- Needed: 100,000 a year, for a blender's blade base.
- Task: cut and lift the food that settles on the base's floor.
- Datum: the shaft collar's blade face, z = 0, z toward the floor. The blade lies on the cup side of this face.
- Shaft: 8 mm diameter with two flats 5.5 mm apart; collar 13 mm.
- On the blade's other face sits a second blade, whose four wings lie along and across the shaft's flats. The new blade's wings must fall midway between them.
- Floor: z 6.7. A fixed nose round the shaft reaches to z 2.7, within radius 10.7 mm.
- Wings stay 3 mm or more from the floor; cutting circle 55 mm or more.
- Turns anticlockwise seen from the floor side, at 20,000 rpm; a jam gives 1 N m.
- Ice, seeds, acid juice; food contact.

To lift what settles, the wings have to run close to the floor, while the hub must clear the nose. So the hub stays flat out to 11 mm, past the nose, and two wings then dip 8° toward the floor. Their tips pass it at 3.7 mm, and the cutting circle is 66 mm.

The blade is stamped from 1.5 mm stainless 420 and hardened to about 50 HRC. Each leading edge is ground at 25° down to a land of 0.3 mm, because a sharper edge chips on ice. The bevel runs out before the bend, so that no ground notch lies at the wing's root.

The hole has flats 5.6 mm apart, turned 45° to the wings, which sets them between those of the other blade. If this blade takes the whole jam, each flat's contact carries about 260 N, or 60 MPa. Equal wings keep it in balance.

The part in FreeCAD (millimetres):

```python
"""Flat blade. z points toward the floor, as in the brief, but z = 0 is the blade's cup-side face; the collar's face is at z = 1.5."""

import math

import FreeCAD as App
import Part
from FreeCAD import Vector

KEY_D, KEY_AF, KEY_PLAY = 8, 5.5, 0.1  # double-D seat of the blades
BLADE_T = 1.5
WING_AT = 11
WING_W = 13
TIP_W = 9
TIP_ROUND, HEEL_ROUND = 1, 5
EDGE_ANGLE, EDGE_LAND, EDGE_FROM, EDGE_RUN_OUT = 25, 0.3, 5.5, 35  # the land keeps the edge from chipping on ice
WING_BEND_R = 2.5
FLAT_WING, FLAT_BEND, FLAT_TURN = 21.5, -8, 45  # the nearly flat wings dip toward the floor

ORIGIN = Vector(0, 0, 0)
X_AXIS, Z_AXIS = Vector(1, 0, 0), Vector(0, 0, 1)


def double_d(play=0):
    width = KEY_AF + play
    flats = Part.makeBox(2 * KEY_D, width, BLADE_T, Vector(-KEY_D, -width / 2, 0))
    return Part.makeCylinder((KEY_D + play) / 2, BLADE_T).common(flats)


def above_edge(length, turn):
    """The space above a bevel plane through the point where the cutting edge ends."""
    taper = (WING_W - TIP_W) / 2
    root = Vector(EDGE_FROM, WING_W / 2 - taper * EDGE_FROM / length, EDGE_LAND)
    heading = math.degrees(math.atan2(taper, -length))
    space = Part.makeBox(4 * length, 4 * length, 2 * length, Vector(-2 * length, -2 * length, 0))
    space.rotate(ORIGIN, X_AXIS, EDGE_ANGLE)
    space.rotate(ORIGIN, Z_AXIS, heading + turn)
    space.translate(root)
    return space


def wing(length):
    """The cutting edge is on the +y side."""
    bevel = above_edge(length, 0).common(above_edge(length, -EDGE_RUN_OUT))
    outline = Part.makePolygon([
        Vector(0, -WING_W / 2, 0),
        Vector(length, -TIP_W / 2, 0),
        Vector(length, TIP_W / 2, 0),
        Vector(0, WING_W / 2, 0),
        Vector(0, -WING_W / 2, 0),
    ])
    blank = Part.Face(outline).extrude(Vector(0, 0, BLADE_T))
    for y, radius in ((-TIP_W / 2, HEEL_ROUND), (TIP_W / 2, TIP_ROUND)):
        corner = Vector(length, y, BLADE_T / 2)
        edge = min(blank.Edges, key=lambda e: e.CenterOfMass.distanceToPoint(corner))
        blank = blank.makeFillet(radius, [edge])
    return blank.cut(bevel)


def bent_wing(length, bend):
    """Turns a wing toward the floor, whatever the sign of the bend."""
    axis_z = BLADE_T + WING_BEND_R
    center, axis = Vector(WING_AT, 0, axis_z), Vector(0, -1, 0)
    section = Part.makePolygon([
        Vector(WING_AT, -WING_W / 2, 0),
        Vector(WING_AT, WING_W / 2, 0),
        Vector(WING_AT, WING_W / 2, BLADE_T),
        Vector(WING_AT, -WING_W / 2, BLADE_T),
        Vector(WING_AT, -WING_W / 2, 0),
    ])
    arm = Part.Face(section).revolve(center, axis, abs(bend))
    tip = wing(length)
    tip.translate(Vector(WING_AT, 0, 0))
    tip.rotate(center, axis, abs(bend))
    return arm.fuse(tip)


arm = bent_wing(FLAT_WING, FLAT_BEND)
opposite_arm = arm.copy()
opposite_arm.rotate(ORIGIN, Z_AXIS, 180)

seat = double_d(KEY_PLAY)
seat.rotate(ORIGIN, Z_AXIS, -FLAT_TURN)

hub = Part.makeBox(2 * WING_AT, WING_W, BLADE_T, Vector(-WING_AT, -WING_W / 2, 0))
result = hub.multiFuse([arm, opposite_arm]).cut(seat).removeSplitter()
Part.show(result)
```
